- Job: takes the drive from the worm of a small 24 V gear motor and passes it to a spur pinion, one tooth per worm turn, 16 turns to one.
- Worm: hardened, polished steel, one right-hand thread, module 0.7, 20° flanks, 8.1 mm pitch diameter, 9.5 mm over the tips. Its axis crosses this part's axis squarely, 9.67 mm away, and can't be adjusted.
- Heights from the worm's axis: a washer supports this part at -2.5 mm. The pinion's teeth, 13.2 mm across, rest on it at +4.1 mm.
- The pinion's shank fills the height between: a hexagon, 5.4 mm across flats, with 1.2 mm corner radii.
- Assembly: lowered between the worm's tips and a wall, 13.3 mm apart, then moved sideways into mesh.
- Torque: 0.26 N m; 1.37 N m in a jam, until a fuse blows. Up to 370 rpm, greased.
- 200,000 a year.

The jam decides the material. On the 5.62 mm pitch radius it puts 1,370/5.62 = 244 N on the teeth, or 244/(5 x 0.7 x 0.295) = about 240 MPa. Acetal would strip, so the wheel is phosphor bronze, which also runs well against polished steel.

The blank is turned from bar with a throat round its rim. A hob of the worm's size is then fed straight in, so the teeth wrap the worm and touch it along lines. The gaps are cut 0.1 mm wider than the thread form, as nobody can adjust the centres.

The rim is 13.2 mm across, just under the 13.3 mm it must pass through, and 5 mm wide. A 9 mm hub rises 1.6 mm above it. Without that step the pinion's teeth would strike the worm. With it they clear the worm's tips by 0.4 mm.

The hexagon is broached 0.015 mm tight. Its flats carry the torque, and the grip only centres the wheel. A 6 mm countersink leads the pinion in.

The model, in build123d:

```python
"""Worm wheel. Throated: the teeth wrap the worm and touch it along lines. z = 0 is level with the worm's axis."""

from math import asin, cos, degrees, pi, radians, sqrt, tan
from build123d import *

UP = (Align.CENTER, Align.CENTER, Align.MIN)
DOWN = (Align.CENTER, Align.CENTER, Align.MAX)
CUT = Mode.SUBTRACT
LEAD_IN = 0.3
PRESSURE_ANGLE, BACKLASH = 20, 0.07  # each flank of a tooth is set back by BACKLASH modules
WORM_M = 0.7
WORM_PD = 8.1
WHEEL_TEETH, WHEEL_D, WHEEL_W, WHEEL_HUB_D, WHEEL_L = 16, 13.2, 5, 9, 6.6
HEX_AF, HEX_R, HEX_GRIP = 5.4, 1.2, 0.015  # the flats drive, and the grip only centres the wheel
LEAD_ANGLE = asin(WORM_M / WORM_PD)  # 5 degrees: the worm holds a load at rest, but is no safety brake
LEAD = pi * WORM_M / cos(LEAD_ANGLE)
WHEEL_PD = WHEEL_TEETH * LEAD / pi
THROAT_R = WORM_PD / 2 - WORM_M
WORM_CD = (WORM_PD + WHEEL_PD) / 2


def mouth(d):
    """The room of a 90 degree countersink, down from z = 0."""
    return Cone(d / 4, d / 2, d / 4, align=DOWN, mode=Mode.PRIVATE)


def hexagon(grip=0):
    with BuildSketch() as outline:
        RegularPolygon((HEX_AF - grip) / 2, 6, major_radius=False)
        fillet(outline.vertices(), HEX_R - grip / 2)
    return outline.sketch


def wheel_flank(z, side):
    """What the worm's thread generates on the wheel at z from its middle plane: a flank of the gap on +x, from the root outward."""
    points, slope, rise = [], tan(radians(PRESSURE_ANGLE)), LEAD / (2 * pi)
    deepest, floor = [sqrt((WORM_PD / 2 + k * WORM_M) ** 2 - z**2) for k in (0.7, 1.25)]
    for k in range(6):
        across = deepest - (deepest - WORM_CD + WHEEL_D / 2) * k / 5
        r, depth = sqrt(across**2 + z**2), across - WORM_PD / 2
        along = side * (LEAD / 4 + BACKLASH * WORM_M - (r - WORM_PD / 2) * slope) + rise * asin(z / r)
        contact = depth / (side * slope * across / r + rise * z / r**2)
        points.append(Vector(WORM_CD - across, contact, z).rotate(Axis.Z, degrees(2 * (along - contact) / WHEEL_PD)))
    return [Vector(WORM_CD - floor, points[0].Y - side * 0.1 * WORM_M, z), *points]


sections = []
for k in range(-3, 4):
    left, right = [wheel_flank(k * (WHEEL_W + 0.1) / 6, side) for side in (1, -1)]
    with BuildLine() as gap:
        Spline(left[1:])
        Spline(right[1:])
        Polyline(left[1], left[0], right[0], right[1])
        Line(left[-1], right[-1])
    sections.append(Wire(gap.edges()))
with BuildPart() as wheel:
    Cylinder(WHEEL_D / 2, WHEEL_W)
    Torus(WORM_CD, THROAT_R, mode=CUT)
    with PolarLocations(0, WHEEL_TEETH, 180 / WHEEL_TEETH):
        add(Solid.make_loft(sections), mode=CUT)
    with Locations((0, 0, -WHEEL_W / 2)):
        Cylinder(WHEEL_HUB_D / 2, WHEEL_L, align=UP)
    extrude(hexagon(HEX_GRIP), WHEEL_L, both=True, mode=CUT)
    with Locations((0, 0, WHEEL_L - WHEEL_W / 2)):
        add(mouth(HEX_AF + 2 * LEAD_IN), mode=CUT)

result = wheel.part
```
